Design the flexing wall of a short high-vacuum hose, made 3,000 times a year. It joins two turned 304L end flanges. Take the middle of the first flange's collar as datum; the second collar's middle is at 66.5 mm. Each collar is 46.2 mm across and 1.75 mm thick, with a groove 1.1 mm wide and 43 mm across on its outer side. Towards the middle of the hose each flange has a thin weld lip, hollowed to a 0.875 mm radius centred on a 41.25 mm circle, at 1.75 mm and 64.75 mm.

The ends move 10 mm together, 3 mm apart or 15 degrees out of line, one at a time, for at least 5,000 full movements. A 3 mm squeeze by hand may take 100 N. The atmosphere presses from outside, the way through must stay at least 39 mm wide, and the hose is baked at 150 °C.

Many shallow movements are easier on a wall than a few large ones, so the length between the collars is filled with folds: 20 crests at 3.5 mm pitch, 18 of them free to flex. A 10 mm squeeze then takes at most 0.56 mm from a 1.46 mm gap.

The wall is one ply of 304L, 0.145 mm thick, hydroformed from a seam-welded tube. A wall twice as thick would be about eight times as stiff; this one should need 60 to 85 N for 3 mm, an estimate to be tested. Under 1 bar the side walls see about 0.5 × 0.1 × (4.36 / 0.145)² = 45 MPa.

Crests are 48.5 mm across and roots 39.5 mm inside, which clears the 39 mm asked for. The roots' 0.875 mm radius fits the hollows in the weld lips. Each end is a half crest whose rim is rolled down behind the collar, leaving it 47.5 mm across. Full movement passes the wall's yield, so some set remains and the life must be proved by cycling.

The part in build123d (millimetres):

```python
"""Bellows. As seamed onto the collars; the middle of the first crest on z = 0."""

from build123d import *

LENGTH = 100  # of the whole hose; here it only makes the section's core longer than the bellows
BORE_D = 39.5  # inside the roots
CRESTS = 20
PITCH = 3.5
CREST_D = 48.5
WALL = 0.145  # the strip as forming thins it
SEAM_D = 47.5  # over the two end crests, once their rims are rolled down behind the collars
FOLDS = CRESTS - 1
FORMED_L = FOLDS * PITCH
FOLD_R = PITCH / 4  # of crests and roots, on the vacuum side
ROOT_CENTRE = BORE_D / 2 + FOLD_R


def bellows_section(skin, end_d):
    """Half section from the axis out to the vacuum side (skin 0) or the air side (skin WALL); end crests end_d across."""
    crest, end = (d / 2 - WALL - FOLD_R for d in (CREST_D, end_d))  # the centres of their rounds
    flank = crest - ROOT_CENTRE
    with BuildSketch() as section:
        Rectangle(end, LENGTH, align=(Align.MIN, Align.CENTER))
        with Locations((end, 0)), GridLocations(0, FORMED_L, 1, 2):
            Circle(FOLD_R + skin)
        with Locations((ROOT_CENTRE, 0)), GridLocations(0, PITCH, 1, CRESTS - 2):
            SlotCenterToCenter(2 * flank, 2 * (FOLD_R + skin))
        with Locations((crest, 0)), GridLocations(0, PITCH, 1, FOLDS):
            SlotCenterToCenter(2 * flank, 2 * (FOLD_R - skin), mode=Mode.SUBTRACT)
    return section.sketch


with BuildPart() as bellows:
    with BuildSketch(Plane.XZ), Locations((0, FORMED_L / 2)):
        add(bellows_section(WALL, SEAM_D))
        add(bellows_section(0, SEAM_D), mode=Mode.SUBTRACT)
    revolve(axis=Axis.Z)

result = bellows.part
```
